Two hydraulic cylinders lift a swinging arm, one on each side, and the arm needs something for them to push on. From the arm's middle, its two steel cheeks lie between 150 and 175 mm out, and each cylinder's eye, 80 mm wide with a 70 mm bore, is centred 230 mm out. Lifting takes about 70 kN from each cylinder; stalled at the pumps' peak pressure each can push with 260 kN. The eyes turn slowly, in dirt, and must come off for repair; 40 arms are built a year.

One bar through both cheeks keeps the eyes in line and lets the arm share the load if one cylinder pushes harder. I turn it from S355 bar, since it is welded into the cheeks. It is 560 long. The middle is 78 across for 378 and ends in shoulders 189 out, which set the eyes 14 clear of the cheeks and their welds. The ends are 69.92, and I have them masked, faces and all, when the arm is painted: a coat would fill their 0.08 of play in the eyes, and could block the grease holes. A smear of grease keeps the bare steel from rust.

Each eye has 1 mm of play to its shoulder and 1 to a circlip, whose groove starts 271 out. To take a cylinder off, prop the arm, hang the cylinder's 92 kg in a sling, draw the pin at its foot and swing the foot out from between its lugs; with the circlip off, the cylinder then slides away.

The eyes turn in dirt, and on a plain bar they would run dry and wear. So each end takes an M10 grease nipple in its face. Behind it an 8.5 mm hole runs 56 deep, and 50 in, under the middle of the eye, a 6 mm hole leads from it to the top of the bar. The cylinders push from below, so the bar must be welded in with these holes up, where the grease can get out. The long holes end 35 short of the shoulders, where a stall bends the ends most.

Bending decides the size. Between the cheeks, 70 kN × 67.5 mm gives 101 MPa in normal lifting. A stall at 260 kN gives 377 MPa if the welds take none of the bending, and that is past this steel's yield at the skin. I accept it for a rare stall, but the bar must be checked for bends and cracks after one, and at each service.

CAD program (CadQuery, mm):

```python
"""Arm trunnion."""

import cadquery as cq

BOTH = (1, -1)
PLAY = 0.08  # pins and shafts in their bores
END_PLAY = 1  # between an eye and its shoulder, and between it and its circlip
LEAD_IN = 1
PITCH = {10: 1.5}
CIRCLIP = {70: (67, 2.65)}  # DIN 471: groove, its width
PIN_TAIL = 9
EYE_W = 80
ARM_RAM_AT = 230
TRUNNION_D = 70


def core(d):
    return round(d - PITCH[d], 1)


def grease_hole(mouth, way, depth):
    """The thread of a grease nipple, with its core drilled on to depth."""
    plane = cq.Plane(origin=mouth, xDir=(1, 0, 0), normal=way)
    # A tapped hole is drawn at its major diameter
    tapped = cq.Workplane(plane).circle(10 / 2).extrude(12)
    return tapped.union(cq.Workplane(plane).circle(core(10) / 2).extrude(depth))


def grooved_end(d, z, way=-1):
    """Corners of a shaft's end with a DIN 471 groove, from the axis to the flank at z; the end looks along way."""
    (groove, width), r, c = CIRCLIP[d], (d - PLAY) / 2, LEAD_IN
    return [(x, z + way * out) for x, out in ((0, PIN_TAIL), (r - c, PIN_TAIL), (r, PIN_TAIL - c), (r, width), (groove / 2, width), (groove / 2, 0), (r, 0))]


def trunnion_holes():
    """A grease way from each end to the middle of its eye. It comes out at -Y, the top of the bar in the arm, as the cylinders push from below."""
    r, deep = (TRUNNION_D - PLAY) / 2, EYE_W / 2 + END_PLAY + PIN_TAIL
    ways = cq.Workplane("XY")
    for s in BOTH:
        outlet = cq.Workplane("XZ", origin=(0, -r, s * ARM_RAM_AT)).circle(6 / 2).extrude(-r)
        ways = ways.add(outlet.union(grease_hole((0, 0, s * (ARM_RAM_AT + deep)), (0, 0, -s), deep + 6)))
    return ways


def make_arm_trunnion():
    eye = EYE_W / 2 + END_PLAY
    half = [*grooved_end(TRUNNION_D, -ARM_RAM_AT - eye), ((TRUNNION_D - PLAY) / 2, eye - ARM_RAM_AT), (TRUNNION_D / 2 + 4, eye - ARM_RAM_AT)]
    corners = half + [(r, -z) for r, z in reversed(half)]
    bar = cq.Workplane("XZ").polyline(corners).close().revolve(360, (0, 0), (0, 1))
    for way in trunnion_holes().vals():
        bar = bar.cut(cq.Workplane(obj=way))
    return bar


result = make_arm_trunnion()
```
